- Sheet for the core of a ten-pole servo rotor, 90 mm long in all.
- Pressed on a knurled shaft seat of 30.06 mm diameter.
- Carries magnets 12 mm wide and 4 mm thick at the crown, flat underneath, glued on. Their crowns must run at 24.7 mm radius.
- The magnets come in three rows, each 30 mm long and turned 2° from the last.
- The core must carry the magnets' flux, about 1.1 T under each, from pole to pole.
- Loads: 26.5 N m peak over the whole core, 6000 rpm. A wrap outside the magnets holds them against spin.
- Quantity: 1.8 million a year.

The sheet needs ten flat seats at 24.7 - 4 = 20.7 mm from the axis. Between seats stands a nib 0.7 mm high. The nibs leave a 12.1 mm seat, so each magnet drops into its place for gluing with no jig to set the pitch.

The bore is a plain 30 mm circle. A keyway would fix the angle and call for more than one kind of sheet; a round bore on a knurl lets one sheet serve all three rows, 60 to a row. The grip has little to do: 26.5 N m / 180 = 0.15 N m a sheet.

Between bore and flat there are 5.7 mm of steel. Half a pole's flux in that depth makes 6 mm x 1.1 T / 5.7 mm = 1.2 T, below saturation. Holes to lighten the sheet would narrow this path, so it has none. The 0.5 mm M400-50A is stamped in a progressive die: pilots, bore, blank.

CAD program (build123d, mm):

```python
"""Rotor lamination."""

from math import cos, radians, sin
from build123d import *

SHEET = 0.5
POLES = 10
CORE_FLAT, CORE_BORE, NIB_H = 20.7, 30, 0.7
MAGNET_W = 12


def polar(r, angle):
    return r * cos(radians(angle)), r * sin(radians(angle))


def circle_of(r, count, start=0):
    return [polar(r, start + 360 * i / count) for i in range(count)]


def rotor_outline():
    """Ten flats for the magnets, with a nib between each two."""
    seat = MAGNET_W / 2 + 0.05
    pole = ((CORE_FLAT + NIB_H, -seat), (CORE_FLAT, -seat), (CORE_FLAT, seat), (CORE_FLAT + NIB_H, seat))
    return [(x * c - y * s, x * s + y * c) for c, s in circle_of(1, POLES) for x, y in pole]


with BuildPart() as lamination:
    with BuildSketch():
        Polygon(*rotor_outline(), align=None)
        Circle(CORE_BORE / 2, mode=Mode.SUBTRACT)
    extrude(amount=SHEET)

result = lamination.part
```
